The tread of a robot's drive wheel: it has to grip smooth concrete with a friction of about 0.6, leave no marks, and survive 2 m/s under load.

The aluminium hub is ready. From its inner face, the rim is 50 mm wide, 184 mm in diameter at both faces and 185.6 mm at 24 mm in. Twelve notches run in from each face, staggered, 2.5 to 3 mm deep, and stop 3 mm short of that crown. The axle stands 100 mm above the floor. A worn wheel is let down through an opening 208 mm long and 90 mm wide.

Loads at worst: 3.3 kN down and 101 N m of torque, in both directions. Tread and hub are replaced as one. Yearly need: 4,000.

Grip, wear and clean floors together point to polyurethane. A thermoplastic grade, TPU, can be injection moulded straight onto the hub, which at 4,000 a year is quicker than casting each tread and needs no fitting afterwards.

The hub stands in the mould as an insert, and the mould parts at the rim's crown. The tread is 200 mm across there, to suit the axle height, and 199.2 mm toward its edges, so it releases both ways. The outer corners are rounded by 3 mm.

It is 7.2 mm thick at the crown and 7.6 mm at the edges. The 200 mm wheel leaves 4 mm at each end of the opening.

The material fills all 24 notches. At 101 N m each carries 101 / 0.092 / 24 = 46 N, about 0.8 MPa on its flank, so torque doesn't depend on the bond alone.

CAD program (build123d, mm):

```python
"""Tyre."""

import math
from build123d import *

AXLE_Z = 100
WHEEL_W = 50
TYRE_T = 8
HUB_SEAT = 4
HUB_WEB = (19, 29)
HUB_PILOT = 64
HUB_HOLES = (122, 30)
TYRE_KEYS = (12, 95, 6, 3)                                                 # notches in each half of the rim: count, circle's radius, radius, land at the crown


def tan(degrees):
    return math.tan(math.radians(degrees))


def polar(r, degrees, about=(0, 0)):
    return about[0] + r * math.cos(math.radians(degrees)), about[1] + r * math.sin(math.radians(degrees))


def circle_of(diameter, count, first=0, about=(0, 0)):
    return [polar(diameter / 2, first + 360 * k / count, about) for k in range(count)]


def rounded(*corners):
    """A face through corners, each ((x, y), radius)."""
    with BuildSketch() as face:
        points = [p for p, _ in corners]
        turn = sum(a[0] * b[1] - a[1] * b[0] for a, b in zip(points, points[1:] + points[:1]))
        Polygon(*(points if turn > 0 else points[::-1]), align=None)
        for point, radius in corners:
            if radius:
                fillet(face.vertices().sort_by_distance((*point, 0))[0], radius)
    return face.sketch


def turned(*profile):
    """A solid of revolution about z through (radius, z) points."""
    with BuildPart() as body:
        with BuildSketch(Plane.XZ):
            Polygon(*profile, align=None)
        revolve(axis=Axis.Z)
    return body.part


def frustum(radius, z0, z1, draft):
    """Of that radius at z0, narrowing toward z1."""
    return turned((0, z0), (radius, z0), (radius - abs(z1 - z0) * tan(draft), z1), (0, z1))


def hub_section(stock=0):
    """Radius and z from the inner face. The rim is crowned by its draft, which holds the tyre sideways."""
    r, (back, front), crown = AXLE_Z - TYRE_T, HUB_WEB, sum(HUB_WEB) / 2
    pilot = [(12, HUB_SEAT - stock), (HUB_PILOT / 2 - stock, HUB_SEAT - stock)] + \
            ([(HUB_PILOT / 2 - stock + 0.2, HUB_SEAT - 4)] if stock else [(HUB_PILOT / 2, HUB_SEAT - 3.4), (HUB_PILOT / 2 + 0.6, HUB_SEAT - 4)])
    return [(p, 0) for p in pilot] + [((38, HUB_SEAT - 4), 1), ((40, back), 3), ((r - 9, back), 4), ((r - 8, 0), 1), ((r, 0), 0), ((r + 0.8, crown), 0), ((r, WHEEL_W), 0),
                                      ((r - 8, WHEEL_W), 1), ((r - 9, front), 4), ((12.6, front), 0)]


def tyre_keys():
    """The tread runs into these notches, 2.5 deep and more: the peak torque presses on their flanks with 0.8 MPa."""
    (count, circle, radius, land), crown = TYRE_KEYS, sum(HUB_WEB) / 2
    with BuildPart() as keys:
        for first, face, end in ((90 / count, 0, crown - land), (-90 / count, WHEEL_W, crown + land)):
            with Locations(*circle_of(2 * circle, count, first)):
                add(frustum(radius, face, end, 3))
    return keys.part


def hub_casting(stock=0):
    with BuildPart() as hub:
        revolve(Plane.XZ * rounded(*hub_section(stock)), axis=Axis.Z)
        add(tyre_keys(), mode=Mode.SUBTRACT)
        with Locations(*circle_of(HUB_HOLES[0], 6)):
            add(frustum(HUB_HOLES[1] / 2 + 0.3, HUB_WEB[1] + 1, HUB_WEB[0] - 1, 3), mode=Mode.SUBTRACT)
    return hub.part


r, crown = AXLE_Z - TYRE_T, sum(HUB_WEB) / 2
with BuildPart() as tyre:
    revolve(Plane.XZ * rounded(((r - 5, 0), 0), ((AXLE_Z - 0.4, 0), 3), ((AXLE_Z, crown), 0), ((AXLE_Z - 0.4, WHEEL_W), 3), ((r - 5, WHEEL_W), 0)), axis=Axis.Z)
    add(hub_casting(), mode=Mode.SUBTRACT)

result = tyre.part
```
